A push-button must meter suction to a pipette, and this stem is the moving half of its valve. Along the axis, x = 0 is the button's flange; the stem moves 6 mm toward -x.

It runs greased in a 4.8 mm blind bore from x = -27.4 to 0.1. Two rubber port seals, 1.3 mm bore and 2.4 mm tip, reach to 0.85 mm from the axis and need about 0.5 mm of squeeze: the vent's at -10.9, the pipette's at -17.4. The pump draws from the bore at -22.5. A lip seal, 3.0 mm inside and 1.1 mm long, rides on the stem.

The motor starts at 1.9 mm. After that the pipette's port must open gradually, and the vent may shut only once it has begun to. A spring of 9.4 mm outside and 0.7 mm wire pushes at 13.7. The button's socket is 3.02 mm, with a flat 1.06 mm off the axis on the port seals' side, from 15 to 19. 30,000 a year.

Moulded acetal slides well, and moulding forms the fine groove at no extra cost.

The rear is three-sided, with flats 1.4 mm off the axis. One flat squeezes the seals by 0.55 mm; beside the other two, air passes along the bore. A ramp at the end lifts the seals during assembly.

A rounded groove in the sealing flat does the switching. It reaches the pipette's port at 2.6 mm of travel with a 0.06 mm radius, and has a 0.55 mm radius there at 6 mm. Its other end leaves the vent's port at 4.6 mm, so the valve never shuts the pump in. At rest, plain flat covers the pipette's port.

The lip seal's groove is 3.1 mm in diameter and 1.3 mm long, centred at -1.75, so the seal stays in the bore throughout. A 10 mm collar takes the spring, which also holds the 3.1 mm keyed shank in the button. Pressed fully, the stem stops 0.5 mm short of the bore's end.

The model, in CadQuery:

```python
"""Valve stem. Its groove slides from the vent's seal to the pipette's. The spring bears on its collar, and so holds it in the button."""

import cadquery as cq

KEY = 0.35  # a shaft's flat lies this share of its diameter off the axis
BUTTON_FLOOR = 19
BUTTON_BOSS = 15
MOUTH = 1.4
STEM_D, STEM_END, STEM_NECK, FLAT, RAMP, SHANK_D = 4.6, -20.9, -3.2, 1.4, (2.1, 0.8), 3.1  # the stems are greased with PFPE
RING_X = -1.75
RING_W = 1.3
GROOVE = [(2.6, 0.06), (5, 0.3), (6, 0.55), (6.5, 0.65), (7.1, 0.55), (8, 0.22)]  # the travel at which it meets the pipette's port, and its radius
DRAW_TAIL = (9.8, 0.06)
SEAL_X = -17.4
SEAL_BORE = 1.3
SPRING_SEAT = BUTTON_BOSS - 1.3

r, neck, behind, ahead = STEM_D / 2, SHANK_D / 2, RING_X - RING_W / 2, RING_X + RING_W / 2
groove = [(SEAL_X + SEAL_BORE / 2 + travel, radius) for travel, radius in (*GROOVE, DRAW_TAIL)]

stem = (
    cq.Workplane("YZ", origin=(STEM_END, 0, 0))
    .transformed(rotate=(0, 0, -90))
    .polygon(3, 4 * FLAT)
    .extrude(STEM_NECK - STEM_END)
    .intersect(cq.Workplane("YZ", origin=(STEM_END, 0, 0)).circle(r).extrude(STEM_NECK - STEM_END))
)

# this ramp lifts the seals as the stem goes in
ramp = (
    cq.Workplane("XZ", origin=(STEM_END, 0, FLAT))
    .polyline([(0, 0), (0, -RAMP[1]), (RAMP[0], 0)])
    .close()
    .extrude(r, both=True)
)
stem = stem.cut(ramp)

groove_cutter = (
    cq.Workplane("XZ", origin=(0, 0, FLAT + 0.02))
    .polyline([(groove[0][0], 0), *groove, (groove[-1][0], 0)])
    .close()
    .revolve(360, (0, 0, 0), (1, 0, 0))
)
stem = stem.cut(groove_cutter)

shank = (
    cq.Workplane("XY")
    .polyline([
        (STEM_NECK, 0), (STEM_NECK, r - 0.2), (STEM_NECK + 0.3, r), (behind, r), (behind, neck), (ahead, neck), (ahead, r),
        (MOUTH, r), (MOUTH + 1, r - 0.4), (SPRING_SEAT - 1.6, r - 0.4), (SPRING_SEAT - 1, 3.7), (SPRING_SEAT - 0.02, 3.8),
        (SPRING_SEAT + 0.02, 5), (BUTTON_BOSS - 0.15, 5), (BUTTON_BOSS, neck), (BUTTON_FLOOR - 0.3, neck), (BUTTON_FLOOR - 0.3, 0),
    ])
    .close()
    .revolve(360, (0, 0, 0), (1, 0, 0))
)
stem = stem.union(shank)

key_flat = (
    cq.Workplane("XY", origin=(BUTTON_FLOOR, 0, KEY * SHANK_D))
    .box(2 * (BUTTON_FLOOR - BUTTON_BOSS), SHANK_D, 1, centered=(True, True, False))
)
result = stem.cut(key_flat)
```
